A small radio-controlled recovery boat of up to 600 g rides on two parallel floats, which also guide the hull it fetches. Design the float.

- Each float displaces at least 0.9 litres, weighs no more than 60 g and keeps its lift when holed.
- Two level cross rods, 8 mm in diameter with ends chamfered to 6.6 mm, pass square through it at mid-height, 83.5 and 188.5 mm from its stern end. It must go onto them by hand and then stay put.
- Its bow end reaches at least 215 mm ahead of the forward rod.
- Room: 480 mm of length, and 37.5 mm from its centre line towards the middle of the boat.
- A plastic box lies on the rods between the floats. Its rounded lower edge runs along the float, 29.6 mm from the float's axis at the nearest.
- A taut 3 mm cord passes over it near each rod.
- Fresh water, weed, knocks from other hulls.
- Two are needed a year.

Keeping its lift when holed rules out a hollow float, above all one that two rods pierce. I use solid closed-cell polyethylene pool noodle, sawn to length. At 33 kg/m³ a float weighs 40 g.

The diameter follows from the lift. At 430 mm long, a 50 mm noodle displaces 0.84 litres, which is too little; 60 mm gives 1.2 litres. Its radius of 30 mm stays inside the 37.5 mm allowed. The box's lower edge presses 0.4 mm into it, which the soft foam takes up; a thicker noodle would foul the box. The length puts the bow 241.5 mm ahead of the forward rod.

The rods hold by the foam's own grip. Both bores are 7 mm for 8 mm rods, so the foam is stretched by 1 mm, and the 6.6 mm rod ends still find their way in. The bores cross the float's axis. They are drilled in one jig, from each side, so that both floats line up on the same rods.

CAD program (OpenSCAD, mm):

```openscad
// Float.

$fn = 96;

float_d = 60; // solid pool noodle, which cannot flood
float_l = 430;
stern_x = -136;
rod_d = 8;
rod_x = 52.5;
rod_hole = rod_d - 1; // the foam grips the rod, whose chamfer ends smaller than this

difference() {
    rotate([90, 0, 90])
        cylinder(d = float_d, h = float_l);
    for (x = [-rod_x, rod_x])
        translate([x - stern_x, 0, 0])
            rotate([90, 0, 0])
                cylinder(d = rod_hole, h = 2 * float_d, center = true);
}
```
